Our welding robot's torch cable runs through two swivelling guides. Each needs a bush in which the cable slides lengthwise as the arm moves.

The guide is a ring 28 mm wide with a 56 mm bore. It opens in halves, so the bush can be laid in from the side, but then it must stay put in both directions. Up to 35 mm from the bush's axis is free on either side of the ring, for 10 mm along the cable.

The cable has a rubber jacket 46 mm across. It leaves the guide in a curve that can be as tight as 140 mm radius at its centre line, on either side, and must not rub on an edge. The bush can go on before the cable's ends are crimped. There is dust and some spatter, and nobody will grease it. Make it for 300 a year.

Since the bush goes on before the ends are crimped, it can be a closed ring with no seam to catch the jacket. It is turned and grooved from PA6 tube, which slides on rubber dry.

The waist is 55.8 mm across and 28.2 mm long, so it lies in the guide with 0.1 mm on each side. Flanges of 62 mm at both ends keep it there; they are 5.9 mm thick. The whole bush is 40 mm long.

The bore follows the cable's curve. At 140 mm radius the cable leaves the axis by 8² / 280 = 0.2 mm at the end of a 16 mm land, and by 20² / 280 = 1.4 mm at the mouth. The land is 49 mm across, 1.5 mm clear of the cable all round. From there the bore opens to 51 mm and then to 56 mm at the mouth, 5 mm clear. So the jacket never rests on the outer edge. The wall at the land is 3.4 mm.

The model, in build123d:

```python
"""Guide bush."""

from functools import cache
from types import SimpleNamespace as Sizes
from build123d import *

HOSE = 46
SADDLE = Sizes(side=64, t=5, corner=6, screw=22, sunk=0.2)
SWIVEL = Sizes(side=60, t=8, boss=50, high=15, bevel=3)  # the stepped plate on the saddle
THRUST = Sizes(d=40, flange=55, t=3, high=7)  # the washer on which the guide turns
GUIDE = Sizes(foot=SADDLE.t + SWIVEL.high + THRUST.high, rise=81, r=41, w=28, bore=56, bush_w=40, bush_flange=62, bush_bore=HOSE + 3, pivot=8, pivot_length=20, end_play=0.15, screws=(-44, 37), grip=6, notch=10,
              peak=(29, 45), ear=(6, -51), flanks=[(-15, 45), (-43, 33), (-54, 24), (-54, -24), (-43, -33), (-20, -51)])  # the outline's corners, from the cable's axis


def corners(points):
    """The corners of an outline; a third number chamfers its corner."""
    out = []
    for k, (a, b, *chamfered) in enumerate(points):
        if not chamfered:
            out.append((a, b))
            continue
        for other in (points[k - 1], points[(k + 1) % len(points)]):
            way = Vector(other[0] - a, other[1] - b).normalized() * chamfered[0]
            out.append((a + way.X, b + way.Y))
    return out


def half_section(points):
    """The sketch of a turned piece, from (radius, z) corners."""
    with BuildSketch(Plane.XZ) as sketch:
        Polygon(*corners(points), align=None)
    return sketch.sketch


@cache
def turned(*points):
    with BuildPart() as piece:
        revolve(half_section(points))
    return piece.part


def guide_bush_section():
    """It is slid onto the cable before the ends are crimped, and lies in the guide between its flanges."""
    g = GUIDE
    bore, r, half, waist = g.bush_bore / 2, g.bore / 2 - 0.1, g.bush_w / 2, g.w / 2 + 0.1
    side = [(bore, 8), (bore + 1, half - 5), (bore + 3.5, half), (g.bush_flange / 2, half, 1), (g.bush_flange / 2, waist), (r, waist)]
    return side + [(a, -z, *more) for a, z, *more in side[::-1]]


result = turned(*guide_bush_section())
```
